A carriage is pulled along its beam by a toothed belt whose two cut ends must be joined to it. Datum: middle of the belt's width, middle of the carriage.

- Belt: 15 mm wide, 3 mm pitch, steel cords, teeth facing down at 9.2 mm above the middle of the space described below. Both ends meet at the carriage's middle.
- A cap presses the belt from above, with four M3 screws on 24 x 19 mm.
- Carriage plate: flat face 14 mm in front of the belt's middle. A column 90 mm wide covers its front, yet the anchor's screws are driven from there.
- Room: 26 mm high between guide blocks above and below; the beam lies 14 mm behind the belt's middle. The belt's return run passes through this room, teeth up, their tips 8 mm below its middle.
- Peak pull 160 N, either way, with constant reversals.
- One a machine, 200 a year.

The column in front decides the length. Screws driven from the front must lie beyond 45 mm from the middle, so the anchor is 124 mm long with M4 threads at ±55 mm, 9 mm deep.

It is a 6061-T6 bar, 27 mm deep and 12 mm high. That leaves 1 mm to the beam behind and 5 mm to the belt's return run below, and the bar slips sideways between the guide blocks.

Twelve grooves at 3 mm pitch, 2 mm wide and 1.2 mm deep, are milled across the top. Each belt end lays six teeth in them, so 160 N is 27 N a tooth and the joint does not rely on friction. The belt's preload adds to this: set as high as the peak pull, it brings the pulling end to as much as 320 N, or 53 N a tooth, which is 1.8 MPa of shear over a root of 2 x 15 mm. The grooves run right across, a straight pass for the cutter.

From 18.5 mm out to each end, at 62 mm, the top is milled 2 mm lower, which keeps a 1 mm land outside the last groove. The belt's teeth reach 1.2 mm below the top face, so on a bar left flat to its ends they would lift the belt and bend its cords at the joint. The step clears them by 0.8 mm and leaves 2 mm of metal above the M4 threads.

The cap's M3 threads go through the full 12 mm, but the grooves cut into their top 1.2 mm, which leaves 10.8 mm of whole thread. At 9.5 mm from the middle their edges clear the belt's by 0.5 mm.

CAD program (build123d, mm):

```python
"""Belt anchor. z = 0 is its top face, 9.2 mm above the middle of the room."""

from build123d import *

UP = (0, 0, 1)
FRONT = (0, -1, 0)
CUT = Mode.SUBTRACT


def both(width, middle=0):
    return middle - width / 2, middle + width / 2


def square(width, height=None):
    return [(a, b) for a in both(width) for b in both(height or width)]


PITCH = {3: 0.5, 4: 0.7, 5: 0.8, 6: 1, 8: 1.25}  # ISO metric coarse
DRILL_POINT = 0.3
GUIDE_H = 28
BELT_PITCH = 3
CLAMP_W = 26
CLAMP_HOLES = square(24, 19)
GROOVE_X, GROOVE_W, GROOVE_DEPTH = [BELT_PITCH * (k - 5.5) for k in range(12)], 2, 1.2  # six teeth of each end of an HTD 3M belt
X_BELT_Y = -14
ANCHOR_L, ANCHOR_H, ANCHOR_SCREWS = 124, 12, both(110)  # its screws lie either side of the column in front
STEP_X, STEP_H = GROOVE_X[-1] + BELT_PITCH - GROOVE_W / 2, 2  # from here out the top lies lower, clear of the belt's teeth


def block(x, y, z, mode=Mode.ADD):
    with Locations((sum(x) / 2, sum(y) / 2, sum(z) / 2)):
        Box(abs(x[1] - x[0]), abs(y[1] - y[0]), abs(z[1] - z[0]), mode=mode)


def disc(d, z, at=((0, 0),), mode=Mode.ADD):
    with Locations(*[(x, y, sum(z) / 2) for x, y in at]):
        Cylinder(d / 2, abs(z[1] - z[0]), mode=mode)


def taper(d, z, mode=Mode.ADD):
    with Locations((0, 0, sum(z) / 2)):
        Cone(d[0] / 2, d[1] / 2, z[1] - z[0], mode=mode)


def seats(points, way, place=Pos()):
    return [place * Plane(Vector(point), z_dir=way).location for point in points]


def bore(points, way, d, depth, lead=0, point=False):
    with Locations(*seats(points, way)):
        disc(d, (-depth, 0), mode=CUT)
        if lead:
            taper((d, d + 2 * lead), (-lead, 0), CUT)
        if point:
            taper((0, d), (-depth - DRILL_POINT * d, -depth), CUT)


def tapped(points, way, m, depth, blind=True):
    bore(points, way, m, depth)
    if blind:
        bore(points, way, round(m - PITCH[m] + 0.01, 1), depth + 2 * PITCH[m], point=True)


def belt_grooves():
    with Locations(*[(x, 0) for x in GROOVE_X]):
        block(both(GROOVE_W), both(2 * CLAMP_W), (-GROOVE_DEPTH, 0), CUT)


face = -GUIDE_H - X_BELT_Y
with BuildPart() as anchor:
    block(both(ANCHOR_L), (face, CLAMP_W / 2), (-ANCHOR_H, 0))
    belt_grooves()
    for end in (-1, 1):
        block((end * STEP_X, end * ANCHOR_L), both(2 * CLAMP_W), (-STEP_H, 0), CUT)
    tapped(CLAMP_HOLES, UP, 3, ANCHOR_H, blind=False)
    tapped([(x, face, -ANCHOR_H / 2) for x in ANCHOR_SCREWS], FRONT, 4, 9)

result = anchor.part
```
